Design the body of a laminating roller, made 800 times a year. The roller is 1,600 mm long and 130 mm across, and at least 10 mm of that radius is rubber, bonded on later. In use a line load of 0.5 N/mm presses along its whole length while its journals are held in self-aligning bearings, up to 842.5 mm from the roller's middle. The rubber's shape makes up for 0.1 mm of bow at mid-length, and no more. A steel disc, 98.96 mm across and 12 mm thick, carries the journal at each end. It is welded in with its outer face 796 mm from the roller's middle, and must be square and concentric before welding. The body should be as light as the bow allows.

Bow decides this part. Stiffness grows fastest with diameter, so I take nearly all the room the rubber leaves: a 108 mm tube. With a 5 mm wall its second moment is 2.15 million mm⁴, and 5wL⁴/384EI gives 0.095 mm for a tube held at its own ends. The bearings sit up to 42.5 mm further out, so each end also carries 400 N × 42.5 mm = 17,000 Nmm, and ML²/8EI adds 0.012 mm. That makes 0.107 mm, 0.007 mm more than the rubber can make up, so I make the wall 5.5 mm: its second moment is 2.33 million mm⁴, and it bows 0.098 mm. A 3 mm wall would bow 0.17 mm. The tube weighs about 22 kg.

It is cold-drawn S235 tube, sawn to length. Its own bore is 97 mm and not accurate enough to locate a disc, so each end is bored to 99 mm for a depth of 16 mm. The disc slides in with 0.04 mm of clearance and stops against the 1 mm step, which sets it square and at the right depth. That leaves 4 mm of tube beyond the disc as room for the weld bead.

Primer then prepares it for the rubber.

The model, in CadQuery:

```python
"""Roller core. Each end is bored to a step that its disc seats on."""

import cadquery as cq

ROLL_L = 1600
CORE_D, CORE_WALL = 108, 5.5  # cold-drawn tube, EN 10305-1
DISC_SEAT_D = 99
DISC_T = 12
DISC_U = -14
INNER_X = 810
DISC_SEAT_Z = INNER_X + DISC_U - DISC_T


def round_tube(d, wall, length):
    return (
        cq.Workplane("XY")
        .circle(d / 2)
        .circle(d / 2 - wall)
        .extrude(length / 2, both=True)
    )


result = (
    round_tube(CORE_D, CORE_WALL, ROLL_L)
    .faces(">Z")
    .workplane(origin=(0, 0, 0))
    .hole(DISC_SEAT_D, ROLL_L / 2 - DISC_SEAT_Z)
    .faces("<Z")
    .workplane(origin=(0, 0, 0))
    .hole(DISC_SEAT_D, ROLL_L / 2 - DISC_SEAT_Z)
)
```
